Design the base of a lawn sprinkler, which stands on grass and leads water from the hose to a turning head. The head screws in from above with a G1/2 thread 14 mm long under a 22 mm hexagon; an 18 mm spindle foot hangs 20.6 mm below the seating face, with water round it and flowing up through its 8 mm bore. The inlet fitting has an M18 × 1.5 thread 20 mm long and a nut 31.8 mm across, and stands 21 mm out from its face.

The jet pushes with up to 11 N at 6 bar, in any direction round the head. It rises at 25 degrees, and its line crosses the head's axis 39.5 mm above the seating face. A flap on the head can turn the jet down to 5.5 degrees; its line then crosses the axis 67 mm above the seating face. Everything but the base weighs 0.35 kg; the whole may weigh 1.2 kg and must not tip. It must fit a box 280 × 230 × 150 mm, and the head rises 89 mm above its seat. It is wet and outdoors all summer; 100,000 are needed a year.

Tipping decides this piece: it needs spread and weight, yet has to fit the box. I die-cast it in zinc with 2 mm walls, at about 650 g, and powder coat it. Two open wings reach 245 mm across, and the front edge lies 63 mm from the head's axis. With the seat 45 mm high, the sprinkler tips at 9.81 × 63 / (0.906 × 84.5 − 0.423 × 63) = 12 N, just above the jet's 11.

That holds for the free jet only. With the flap down it tips at 9.81 × 63 / (0.995 × 112 − 0.096 × 63) = 5.9 N, so at 6 bar the base alone falls short by almost half. I therefore add two U-shaped pegs of 3 mm galvanised steel wire to the box, 20 mm wide inside and 120 mm long, to be pushed into the lawn over the wings' outer bars before the flap is turned down. The bars are 15 mm wide and 16.5 mm high, so the legs reach 100 mm into the soil. Against the front edge each peg has to hold (11 × 105.4 − 618) / (2 × 63) = 4.3 N. Round its two legs that is 4.3 / (2 × π × 3 × 100) = 0.0023 MPa, about a tenth of what soft clay bears in shear. Both pegs weigh 30 g, which brings the whole to 0.65 + 0.35 + 0.03 = 1.03 kg. The model shows the base alone and still lacks these pegs.

The water tube is cast into the spine. A slide draws its core out through the inlet, so the core tapers, from 15.8 to 13.8 mm. At 6 bar its wall sees only 0.6 × 7.5 / 2 = 2.3 MPa. The head's socket is drilled 19 mm wide and 23 mm deep, which leaves room round the spindle's foot.

The underside is open, so that the die pulls straight and the walls stay even; two ribs cross the spine. The outer sides have 3 degrees of draft. Both threads are tapped after casting.

CAD program (CadQuery, mm):

```python
"""Sled. z = 0 is the ground and the z axis is the head's; its seating face lies at z = 45. x runs from the inlet along the spine."""

import math

import cadquery as cq

G12 = (20.955, 1.814)
M18 = (18, 1.5)
WALL = 2  # in zinc, heavy enough to stand against the free jet at 6 bar; with the flap down, two wire pegs over the wings' outer bars hold it
SLED_DRAFT, SLED_EDGE, SLED_CORNER = 3, 2.5, 4.5
FRONT, REAR, SPINE_W = -63, 114.5, 37
SPINE_H, SPINE_SLOPE = 26.8, 3.5
WING_H, WING_SLOPE = 16.5, 1
RAMP_FROM, RAMP = 27, 9.5
WING_TIP, WING_BOW = [(-38.5, 117.5), (33, 119)], 4.5
WINDOW_TIP, WINDOW_BOW, WINDOW_FRONT, WINDOW_REAR = [(-25.5, 103), (20, 105)], 3.5, -41, 81
BOSS_D, BOSS_TOP = 29, 45
NECK_D, NECK_X, NECK_FLAT, INLET_Z, LEDGE = 25, -68, 10, 17, (33, 16)
TUBE_D, SOCKET_D, SOCKET_FLOOR, RIBS_X = 15, 18, 9, (40, 77)
SOCKET_TAP, NECK_TAP = (G12, 17, 19, 23), (M18, 22.5, 16.5, 25)  # thread, its depth, drill, its depth
INLET = cq.Location((NECK_X, 0, INLET_Z), (0, 1, 0), -90)  # z points out of the neck


def outline(*corners):
    """A polygon from corners (x, y) or (x, y, radius)."""
    sketch = cq.Sketch().polygon([c[:2] for c in corners + corners[:1]])
    for x, y, radius in [c for c in corners if len(c) > 2]:
        sketch = sketch.reset().vertices(cq.selectors.NearestToPointSelector((x, y, 0))).fillet(radius)
    return sketch.reset()


def prism(workplane, length, corners, taper=0):
    """An outline drawn on the workplane and extruded along its normal, with draft toward the end."""
    return workplane.placeSketch(outline(*corners)).extrude(length, taper=taper).val()


def turned(*corners):
    """An outline of (radius, z) corners, revolved about z."""
    return cq.Workplane("XZ").placeSketch(outline(*corners)).revolve(360, (0, 0, 0), (0, 1, 0)).val()


def tapped(thread, depth, drill, drill_depth):
    """A blind tapped hole that runs down from z = 0, with the drill's point."""
    return turned((0, 0), (thread[0] / 2, 0), (thread[0] / 2, -depth), (drill / 2, -depth), (drill / 2, -drill_depth), (0, -drill_depth - 0.3 * drill))


def over(location):
    """The space above the location's xy plane."""
    return cq.Workplane().box(600, 600, 300, centered=(True, True, False)).val().moved(location)


def top_edges(body, faces):
    """The edges that lie on one, or between two, of the faces that look up."""
    edges = [e for f in body.faces().vals() if f.normalAt().z > 0.9 for e in f.Edges()]
    return [
        e
        for i, e in enumerate(edges)
        if sum(e.isSame(o) for o in edges) == faces and not any(e.isSame(o) for o in edges[:i])
    ]


def spine_top(inset=0):
    return cq.Location((0, 0, SPINE_H - inset), (0, 1, 0), SPINE_SLOPE)


def run_on(a, b, y):
    """The point at y on the line from a through b."""
    return (b[0] + (y - b[1]) * (b[0] - a[0]) / (b[1] - a[1]), y)


def sled_form(inset):
    """Spine and wings as a solid: the outside, or, set in by the wall, the hollow beneath."""
    w = SPINE_W / 2
    # the hollow starts so far down that the draft has set it in by the wall at z = 0
    base = -inset / math.tan(math.radians(SLED_DRAFT))
    height = SPINE_H + 7 - base
    floor = cq.Workplane(origin=(0, 0, base))

    # wings and windows run on into the spine, which is joined to them later
    (x0, y0), (x1, y1) = WING_TIP
    x2, y2 = run_on(WING_TIP[1], (REAR - 5, w), w - 4.5)
    wing_rim = (
        cq.Workplane()
        .moveTo(x1, y1)
        .sagittaArc((x0, y0), -WING_BOW)
        .lineTo(FRONT + 4.5, w + 5)
        .lineTo(FRONT, w)
        .lineTo(FRONT, -w)
        .lineTo(FRONT + 4.5, -w - 5)
        .lineTo(x0, -y0)
        .sagittaArc((x1, -y1), -WING_BOW)
        .lineTo(x2, -y2)
        .lineTo(x2, y2)
        .close()
        .val()
    )
    window_rim = (
        cq.Workplane()
        .moveTo(*WINDOW_TIP[1])
        .sagittaArc(WINDOW_TIP[0], -WINDOW_BOW)
        .lineTo(WINDOW_FRONT, w)
        .lineTo(20, w)
        .lineTo(20, 5)
        .lineTo(*run_on((WINDOW_REAR - 0.5, w + 6.5), (WINDOW_REAR, w), 5))
        .lineTo(WINDOW_REAR - 0.5, w + 6.5)
        .close()
        .val()
    )
    wing_plan = cq.Sketch().face(wing_rim).vertices().fillet(SLED_CORNER).reset()
    window_plan = cq.Sketch().face(window_rim).vertices().fillet(SLED_CORNER).reset()
    window = floor.placeSketch(window_plan).extrude(height, taper=-SLED_DRAFT)
    wings = floor.placeSketch(wing_plan).extrude(height, taper=SLED_DRAFT).cut(window).cut(window.mirror("XZ"))

    # the wings lie lower than the spine; their front bars ramp up to it
    ramp = over(spine_top(inset) * cq.Location((0, RAMP_FROM, 0), (1, 0, 0), -RAMP))
    behind = over(cq.Location((10, 0, 0), (0, 1, 0), 90))
    above = over(cq.Location((0, 0, WING_H - inset), (0, 1, 0), WING_SLOPE))
    wings = wings.cut(above.intersect(ramp.fuse(ramp.mirror("XZ"), behind)))

    spine_plan = cq.Sketch().rect(REAR, SPINE_W).vertices(">X").fillet(4).reset()
    spine = cq.Workplane(origin=(REAR / 2, 0, base)).placeSketch(spine_plan).extrude(height, taper=SLED_DRAFT)
    body = wings.union(spine).cut(over(spine_top(inset)))

    body = body.newObject(top_edges(body, 2)).fillet(30)
    rim = [e for e in top_edges(body, 1) if abs(e.Center().y) > w or e.Center().z > WING_H]
    return body.newObject(rim).fillet(SLED_EDGE - inset)


def tube_core():
    return turned((0, NECK_X + 3), (TUBE_D / 2 - 0.6, NECK_X + 3), (TUBE_D / 2 + 0.4, 0), (0, 0)).moved(INLET)


def trough(bore):
    """The metal round the water tube, which hangs from the spine's top."""
    r = bore / 2 + WALL
    return prism(
        cq.Workplane("YZ", origin=(FRONT, 0, 0)),
        -FRONT,
        [(-r - 1.4, BOSS_TOP), (0.2 - r, INLET_Z - r, r - 0.6), (r - 0.2, INLET_Z - r, r - 0.6), (r + 1.4, BOSS_TOP)],
    )


def sled_hollow():
    """The hollow beneath, round the water tube, the socket and two ribs."""
    cup, floor = SOCKET_D / 2 + WALL, SOCKET_FLOOR - WALL
    neck_end = over(cq.Location((NECK_X + NECK_TAP[3] + 1, 0, 0), (0, 1, 0), -90 + SLED_DRAFT))
    metal = (
        cq.Workplane(obj=trough(TUBE_D))
        .union(trough(M18[0]).intersect(neck_end))
        .union(turned((0, floor), (cup, floor, 3), (cup + 1.8, BOSS_TOP), (0, BOSS_TOP)))
    )
    for x in RIBS_X:
        rib = [(x - 0.6, 6), (x + 0.6, 6), (x + 1.5, SPINE_H), (x - 1.5, SPINE_H)]
        metal = metal.union(prism(cq.Workplane("XZ", origin=(0, SPINE_W / 2, 0)), SPINE_W, rib))
    form = sled_form(WALL)
    # round the edges where the metal meets the form
    own_edges = cq.Compound.makeCompound(form.edges().vals() + metal.edges().vals())
    return (
        form.cut(metal)
        .edges()
        .filter(lambda e: cq.Vertex.makeVertex(*e.positionAt(0.5).toTuple()).distance(own_edges) > 0.01)
        .fillet(0.8)
    )


def sled_casting():
    # the rear bars blend into the spine
    body = (
        sled_form(0)
        .edges()
        .filter(
            lambda e: WINDOW_REAR - 3 < e.Center().x < REAR - 4.2
            and 0.1 < SPINE_W / 2 - abs(e.Center().y) < 1
        )
        .fillet(1.5)
    )
    body = body.union(turned((0, SPINE_H - 2), (BOSS_D / 2, SPINE_H - 2), (BOSS_D / 2 - 0.7, BOSS_TOP, 1), (0, BOSS_TOP)))
    body = body.edges(cq.selectors.BoxSelector((-12, -12, SPINE_H - 2), (12, 12, SPINE_H + 2))).fillet(0.8)

    # the spine's top runs on over the neck, and its front has a ledge
    root, flat = FRONT + 2.5, NECK_FLAT / 2
    neck = cq.Workplane(
        obj=turned((0, NECK_X - root), (NECK_D / 2, NECK_X - root), (NECK_D / 2 - 0.2, 0, 0.8), (0, 0)).moved(INLET)
    )
    neck = neck.union(
        prism(
            cq.Workplane(cq.Plane((root + 2, 0, 0), (0, -1, 0), (-1, 0, 0))),
            root + 2 - (NECK_X + 0.8),
            [(-2 * flat, INLET_Z + 5), (2 * flat, INLET_Z + 5), (flat - 1, INLET_Z + 15), (1 - flat, INLET_Z + 15)],
            2,
        )
    )
    neck = neck.cut(over(spine_top() * cq.Location((root, 0, -0.05), (0, 1, 0), -SPINE_SLOPE - 2)))
    ledge = prism(
        cq.Workplane(),
        LEDGE[1],
        [(FRONT - 0.2, -LEDGE[0] / 2, 0.5), (root - 0.6, -LEDGE[0] / 2), (root - 0.6, LEDGE[0] / 2), (FRONT - 0.2, LEDGE[0] / 2, 0.5)],
        1,
    )
    body = body.union(neck).union(ledge).cut(sled_hollow())

    # cored waterway
    socket = turned((0, SOCKET_FLOOR), (SOCKET_D / 2 - 0.4, SOCKET_FLOOR, 1.5), (SOCKET_D / 2 + 0.3, BOSS_TOP), (0, BOSS_TOP))
    return body.cut(socket).cut(tube_core())


result = (
    sled_casting()
    .cut(tapped(*SOCKET_TAP).moved(cq.Location((0, 0, BOSS_TOP))))
    .cut(tapped(*NECK_TAP).moved(INLET))
)
```
